- What it does: holds a 9 g servo upside down at the front of a small robot car. The servo must come out for repair.
- Datum: centreline, back face, at the height of the two fixing points; y rearward, z up, mm.
- Servo: body 22.8 × 12.2, centred at y -8.4, its base at z 12.1. Ears 32.3 long and 2.5 thick, upper face at z -3.8. A flat lead, 3.3 × 1.1, leaves the +x end at z 7.5.
- Bracket behind: a bar from z -4.3 to 4.3, with pins 4.6 across and 2.5 long at x ±16, each taking a 2.2 × 9.5 tapping screw from the front.
- Gripper frame below: meets z -10.6, with 2.2 × 8 screws at (±7, 0) from underneath, their heads seated 2.3 below that face. It takes the servo's collar, and its shield stands in front of the servo: x ±10.4, y -17.1 to -14.8, up to z 3.6.
- Loads: 0.18 N m from the servo; 10 N upward at a fingertip 43 ahead.
- 5,000 a year; two mould slides at most.

For a quick change the servo should push in from the front and need no screws of its own. The holder is an open-fronted pocket, 0.1 mm larger than the body all round at the height of the fixing points; draft opens this to about 0.2 mm at the top and foot. Four round hooks at its mouth lap about 0.5 mm over the body's front edges. ABS has enough spring for that. To take the servo out, undo the frame's two screws and spread the hooks 0.5 mm a side: their backs are square, so a pull alone doesn't open them.

The ears carry the vertical load. Below them is a cradle, and above them are the two bosses that take the bracket's screws. The bosses are 7.4 mm across at the back and taper by 1° a side, so their undersides lie 0.14 to 0.22 mm over the ears: one feature does two jobs.

Each boss has a 4.9 mm socket behind for the bracket's pin, then a 1.5 mm web under the screw head. Two smaller bosses at the back face take the frame's screws, and stop 0.3 mm under the bracket's bar.

A slit 1.5 mm high lets the lead slide in from the front with its plug on.

The mould parts at the back face, but 1.2 mm ahead of it along the rounded rear corners, which would otherwise be undercut. Two slides, from above and below, form the pocket behind the hooks.

The part in CadQuery (millimetres):

```python
"""Servo holder. The origin lies in its back face, at the height of the two bosses; it opens toward -y.

SERVO_Y, SERVO_Z, FRAME_Z, BOSS_Z and MOUNT_Y are places on the car, measured from its middle and from the floor.
"""

import math
import cadquery as cq

DRAFT = 1
DEEP_DRAFT = 0.6  # on tall walls that locate something
BRICK_PITCH = 8
BRICK_HOLE = 4.9
TAP_PILOT = 1.7
TAP_CLEAR = 2.5
TAP_BOSS = 4.4
LEAD_IN = 0.3
SERVO_L = 22.8
SERVO_W = 12.2
SERVO_EAR_T = 2.5
SERVO_BASE = 15.9
SERVO_TOP = 6.8
LEAD_D, LEAD_DOWN = 1.1, 4.6
SERVO_Y, SERVO_Z = -47.7, 34.7  # the ears' upper face
FRAME_Z = SERVO_Z - SERVO_TOP
BOSS_X, BOSS_Z, BOSS_D, BOSS_L = 2 * BRICK_PITCH, 38.5, 7.4, 6.7
MOUNT_Y = -39.3  # the face between bracket and holder
PILOT_L = 2.5
BOSS_WEB = 1.5
HOLDER_X, HOLDER_BACK, HOLDER_L, HOLDER_CORNER, HOLDER_PLAY = 13.5, 2.2, 17, 1.2, 0.1
HOLDER_TOP = SERVO_Z + SERVO_BASE - BOSS_Z
HOLDER_FOOT = FRAME_Z - BOSS_Z
RIM_H, HOOK_X, HOOK_R, SLIT_W = 7.5, 10.9, 1.2, 1.5
FRAME_SCREW_X = 7
FRAME_BOSS_H = 6
SIDES = (1, -1)


def lean(height, angle=DRAFT):
    return abs(height) * math.tan(math.radians(angle))


def pilot(depth):
    """A drafted hole in which a tapping screw forms its thread."""
    r = (TAP_PILOT + 0.1) / 2
    mouth_r = (TAP_PILOT + 0.05) / 2
    hole = cq.Workplane(obj=cq.Solid.makeCone(r, r - lean(depth, DEEP_DRAFT), depth))
    return hole.union(cq.Solid.makeCone(mouth_r + LEAD_IN, mouth_r, LEAD_IN))


def holder_pocket(height):
    """The servo's room in the holder, from z = 0 to height, wider toward its end."""
    length, width = SERVO_L + 2 * HOLDER_PLAY, SERVO_W + 2 * HOLDER_PLAY
    growth = 2 * lean(height, DEEP_DRAFT)
    return (
        cq.Workplane("XY", origin=(0, SERVO_Y - MOUNT_Y, 0))
        .rect(length, width)
        .workplane(offset=height)
        .rect(length + growth, width + growth)
        .loft(ruled=True)
    )


cradle_top = SERVO_Z - SERVO_EAR_T - HOLDER_PLAY - BOSS_Z
front = SERVO_Y - SERVO_W / 2 - HOLDER_PLAY - MOUNT_Y
lead_z = HOLDER_TOP - LEAD_DOWN

# the rim round the servo's base, and the cradle under its ears
rim = (
    cq.Workplane("XZ", origin=(0, 0, HOLDER_TOP - RIM_H / 2))
    .placeSketch(cq.Sketch().rect(2 * HOLDER_X, RIM_H).vertices().fillet(0.5))
    .extrude(HOLDER_L, taper=DEEP_DRAFT)
)
cradle = (
    cq.Workplane("XZ", origin=(0, 0, (HOLDER_FOOT + cradle_top) / 2))
    .rect(2 * HOLDER_X, cradle_top - HOLDER_FOOT)
    .extrude(HOLDER_L, taper=DEEP_DRAFT)
)
holder = rim.union(cradle)

# four round hooks
nose = (
    cq.Sketch()
    .push([(0, (front + 0.3 - HOLDER_L - 1) / 2)])
    .rect(2 * (HOLDER_X + 1), front + 0.3 + HOLDER_L + 1)
    .reset()
    .push([(side * (HOOK_X + HOOK_R), 1.4 - HOLDER_L) for side in SIDES])
    .circle(HOOK_R, mode="s")
    .reset()
    .push([(side * (HOOK_X + 2), front + 0.1) for side in SIDES])
    .rect(4, 2 * (HOLDER_L - 1.4 + front + 0.1), mode="s")
    .reset()
)
holder = holder.cut(
    cq.Workplane("XY", origin=(0, 0, HOLDER_FOOT - 1))
    .placeSketch(nose)
    .extrude(HOLDER_TOP - HOLDER_FOOT + 2)
)

# the rim drops toward the hooks
holder = holder.cut(
    cq.Workplane("YZ")
    .polyline([
        (front + 1.8, HOLDER_TOP),
        (-HOLDER_L, HOLDER_TOP),
        (-HOLDER_L, HOLDER_TOP - 2),
        (front, HOLDER_TOP - 1.9),
    ])
    .close()
    .extrude(HOLDER_X, both=True)
)

holder = holder.union(
    cq.Workplane("XZ", origin=(0, 0, (cradle_top + HOLDER_TOP - RIM_H) / 2))
    .rect(2 * HOLDER_X - 0.2, HOLDER_TOP - RIM_H - cradle_top + 2)
    .extrude(HOLDER_BACK)
)

# rounds the rear corners
holder = holder.intersect(
    cq.Workplane("XY")
    .box(2 * HOLDER_X, 2 * HOLDER_L, 2 * (HOLDER_TOP + 1))
    .edges("|Z")
    .fillet(HOLDER_CORNER)
    .translate((0, -HOLDER_L, 0))
)

holder = holder.union(
    cq.Workplane("XZ").slot2D(2 * BOSS_X + BOSS_D - 0.2, BOSS_D - 0.2).extrude(HOLDER_BACK)
)

# they also hold the servo's ears down
for side in SIDES:
    axis = cq.Workplane("XY", origin=(side * BOSS_X, 0, 0))
    post = (
        axis.polyline([
            (0, 0),
            (BOSS_D / 2, 0),
            (BOSS_D / 2 - lean(BOSS_L), -BOSS_L),
            (0, -BOSS_L),
        ])
        .close()
        .revolve(360, (0, 0, 0), (0, 1, 0))
    )
    web_end = PILOT_L + BOSS_WEB
    outer_r = (BRICK_HOLE - 0.1) / 2
    bore = (
        axis.polyline([
            (0, 0),
            (BRICK_HOLE / 2 + LEAD_IN, 0),
            (BRICK_HOLE / 2, -LEAD_IN),
            (BRICK_HOLE / 2, -PILOT_L),
            (TAP_CLEAR / 2, -PILOT_L),
            (TAP_CLEAR / 2, -web_end),
            (outer_r, -web_end),
            (outer_r + lean(BOSS_L - web_end), -BOSS_L),
            (0, -BOSS_L),
        ])
        .close()
        .revolve(360, (0, 0, 0), (0, 1, 0))
    )
    holder = holder.union(post).cut(bore)

# bosses for the frame's screws
for side in SIDES:
    place = (side * FRAME_SCREW_X, 0, HOLDER_FOOT)
    boss = cq.Workplane("XY", origin=place).circle(TAP_BOSS / 2 + 0.1).extrude(FRAME_BOSS_H)
    holder = holder.union(boss).cut(pilot(FRAME_BOSS_H).translate(place))

for way in SIDES:
    holder = holder.cut(holder_pocket(way * (HOLDER_TOP + 1)))

# slit for the lead
end = SERVO_Y - MOUNT_Y + 1.5 * LEAD_D + 0.5
holder = holder.cut(
    cq.Workplane("YZ", origin=(HOOK_X - 1, 0, 0))
    .polyline([
        (end, lead_z - SLIT_W / 2),
        (end, lead_z + SLIT_W / 2),
        (-HOLDER_L, lead_z + SLIT_W / 2 + 0.12),
        (-HOLDER_L, lead_z - SLIT_W / 2 - 0.12),
    ])
    .close()
    .extrude(5)
)

result = holder
```
